- Job: carries the headstock of a small rotary axis on a router table. 1,000 a year.
- Datum: x along the spindle from the headstock's rear face, y across from the spindle's axis, z up from the table. The axis lies at z = 45.
- Headstock: footprint x 0 to 52, y ±20.5; its underside is 35 mm below the axis. It has M5 threads at x 10 and 42, y ±13, and 4 mm dowels at x 26, y ±13.
- Table: T-slots along x at 25 mm pitch, M6 or M8 bolts, tightened from straight above.
- Overhead: a motor covers x 0 to 48, y 29 to 71, from z = 24 up. Its plug and lead cover x 38 to 48 out to y 85.
- A cable clip needs an M4 thread at x 55, y 57.
- Ahead of x = 70, chuck jaws sweep a 43 mm radius round the axis.
- Load: 100 N sideways at x = 99, z = 45.
- Wood dust, chips and cutting oil.

The axis height and the headstock's underside leave exactly 10 mm, so the plate is 10 thick. It is milled from 6061 plate in two set-ups and anodised against oil and scratches.

The motor hides everything out to y = 71, so the plate runs on to y = 88 and the far bolts stand clear of it. On the other side it ends at y = -50.5. Four open slots, 10 wide and 13 deep, take M6 or M8; at x 14.5 and 56.5 they keep the bolts clear of the motor's plug. Bolts centred in their closed ends stand 122.5 mm apart, so five table pitches, 125 mm, fit. An M6 head is only 10 mm across and would sink into the slot, whose mouth is 10.8 mm wide with its broken edges; a plain 12 mm washer would catch just 0.6 mm a side. M6 bolts therefore need large washers, 18 mm across and 1.6 thick, which bear on 3.6 mm a side.

The plate is 67 long and stops 3 mm short of the jaws' space. The headstock's screws come from below, in countersinks of 11.6 mm that keep an 11.2 mm head 0.2 mm clear of the table. The dowel holes are reamed to 4.02, so the plate lifts off the pins for repair. The clip's M4 thread goes right through.

The model, in build123d:

```python
"""Base plate."""

from build123d import *

CLEARANCE = {3: 3.4, 4: 4.5, 5: 5.5}  # ISO 273 medium
EDGE = 0.4  # broken edges of the frame
DEBURR = 0.3
DOWEL_D = 4
DOWEL_FIT, DOWEL_SINK_D = 0.02, DOWEL_D + 2 * DEBURR  # its hole in a plate is reamed this much over
BASE_L, BASE_T, BASE_OVERHANG = 67, 10, 30
BLOCK_W = 41
BASE_NEAR, BASE_FAR = -BLOCK_W / 2 - BASE_OVERHANG, 88  # it runs on past the motor, so that a key reaches the far bolts from above
SLOT_W, SLOT_DEPTH, SLOT_X, SLOT_PITCH = 10, 13, 14.5, 42  # for M6 or M8 table bolts
BASE_SCREWS = [(x, y) for x in (10, 42) for y in (-13, 13)]  # M5
BASE_DOWELS = [(26, y) for y in (-13, 13)]
BASE_HEAD_D = 11.2
BASE_HEAD_IN = 0.2
BASE_SINK_D = BASE_HEAD_D + 2 * BASE_HEAD_IN
CLIP_THREAD = 4
CLIP_SCREW = (55, 57)  # in the base's top, just ahead of the motor

with BuildPart() as base:
    with BuildSketch():
        with Locations((0, BASE_NEAR)):
            Rectangle(BASE_L, BASE_FAR - BASE_NEAR, align=(Align.MIN, Align.MIN))
        with Locations(*[(x, y) for x in (SLOT_X, SLOT_X + SLOT_PITCH) for y in (BASE_NEAR, BASE_FAR)]):
            SlotOverall(2 * SLOT_DEPTH, SLOT_W, rotation=90, mode=Mode.SUBTRACT)
    extrude(amount=BASE_T)
    chamfer(base.faces().filter_by(Plane.XY).edges(), EDGE)
    with Locations(*[Location((x, y, 0), (180, 0, 0)) for x, y in BASE_SCREWS]):
        CounterSinkHole(CLEARANCE[5] / 2, BASE_SINK_D / 2, counter_sink_angle=90)
    with Locations(*[(x, y, BASE_T) for x, y in BASE_DOWELS]):
        CounterSinkHole((DOWEL_D + DOWEL_FIT) / 2, DOWEL_SINK_D / 2, counter_sink_angle=90)
    with Locations((*CLIP_SCREW, BASE_T)):
        CounterSinkHole(CLIP_THREAD / 2, CLIP_THREAD / 2 + DEBURR, counter_sink_angle=90)  # tapped through for the cable clip

result = base.part
```
